- In a robot's elbow, this part joins a reducer's output to the cheek of the upper arm. It must go in from outside, after the elbow is between the cheeks.
- Datum: the seat in the cheek, a flat ring from a 59 mm bore out to a 74 mm recess. Cast aluminium; it may be drilled and tapped.
- The output's face lies 19.5 mm inward. It has a centring recess of 34 mm, 2 mm deep, twelve M4 threads on a 46 mm circle, and a slot for a 4 mm pin on the same circle, midway between two threads.
- A pulley's 26 mm shank turns in the middle and must pass through.
- Torque: 91 N m at peak, in both directions, without slip.
- No press force may reach the reducer's bearing.
- Quantity: 6,000 a year.

The part has to reach 19.5 mm inward and be screwed at both ends from one side. That makes it a flanged cup, turned from 7075 bar and drilled on a mill.

Its floor is 6 mm thick and takes the twelve M4 screws. A 34 mm lip centres it in the output, and a 28 mm hole clears the pulley's shank by 1 mm all round. The cup is 54.5 mm inside, which lets the screw heads in. That leaves a wall of 2.2 mm, and 91 N m shears it by only about 8 MPa.

The flange is 73 mm across and 3.5 mm thick, with sixteen M3 screws on a 66 mm circle. Friction carries the torque: 12 × 4.4 kN × 0.15 × 23 mm = 182 N m at the floor, and 16 × 2.5 kN × 0.15 × 33 mm = 198 N m at the flange.

One pin clocks each face. The floor's hole is reamed 0.02 mm under size, so that its pin is pressed in on the bench and only slides into the output.

CAD program (CadQuery, mm):

```python
"""J3 drive hub."""

import math
import cadquery as cq

CLEAR = {2: 2.4, 2.5: 2.9, 3: 3.4, 4: 4.5, 5: 5.5, 6: 6.6, 8: 9, 10: 11}
HEAD = {2: 3.8, 2.5: 4.5, 3: 5.5, 4: 7, 5: 8.5, 6: 10, 8: 13}  # ISO 4762
FIT, WIDE_FIT = 0.03, 0.07  # comes off a spigot that slides into its bore
PIN_GRIP = 0.02


def polar(r, angle):
    return r * math.cos(math.radians(angle)), r * math.sin(math.radians(angle))


def turned(*profile):
    """A solid of revolution about z through (radius, z) corners."""
    return cq.Workplane("XZ").polyline(profile).close().revolve(360, (0, 0, 0), (0, 1, 0))


out_z, out_pcd, out_n, out_m, shaft = 16, 46, 12, 4, 26  # size 20
PILOT_DEPTH = 2  # recess in each output face
pilot = max(shaft + 8, 20)
output_pin = polar(out_pcd / 2, 180 / out_n)

end, seat, spigot, flange, thick, pcd, m = 59, 78, 59, 73, 3.5, 66, 3  # bearing 6808
HUB_SCREWS = 16
gear_seat = end - 0.5 - out_z
hub_pin = (pcd / 2, 0)

BREAK = 0.4
HUB_FLOOR = 6
LIP = PILOT_DEPTH - 0.2


def stepped(z, steps, way=1, lead=BREAK):
    """The corners of an outside (way 1) or a bore (way -1) through steps (diameter, up to z), with a lead-in on each proud edge."""
    corners = []
    for k, (d, top) in enumerate(steps):
        low, high = (not 0 <= n < len(steps) or way * (d - steps[n][0]) > 0 for n in (k - 1, k + 1))
        corners += [(d / 2 - way * lead, z), (d / 2, z + lead)] if low else [(d / 2, z)]
        corners += [(d / 2, top - lead), (d / 2 - way * lead, top)] if high else [(d / 2, top)]
        z = top
    return corners


hub_depth = seat - gear_seat - out_z
floor = -hub_depth

outside = stepped(floor - LIP, [(pilot - FIT, floor), (spigot - WIDE_FIT, 0), (flange, thick)])
inside = stepped(floor - LIP, [(shaft + 2, floor + HUB_FLOOR), (out_pcd + HEAD[out_m] + 1.5, thick)], -1)
hub = turned(*outside, *inside[::-1])

# flange: the screws, and the pin in the cheek
hub = (
    hub.copyWorkplane(cq.Workplane("XY", origin=(0, 0, thick)))
    .polarArray(pcd / 2, 180 / HUB_SCREWS, 360, HUB_SCREWS)
    .hole(CLEAR[m], thick)
    .pushPoints([hub_pin])
    .hole(m, thick)
)

# floor: the screws, and the pin in the reducer's output
hub = (
    hub.copyWorkplane(cq.Workplane("XY", origin=(0, 0, floor + HUB_FLOOR)))
    .polarArray(out_pcd / 2, 0, 360, out_n)
    .hole(CLEAR[out_m], HUB_FLOOR)
    .pushPoints([output_pin])
    .hole(out_m - PIN_GRIP, HUB_FLOOR)
)

result = hub
```
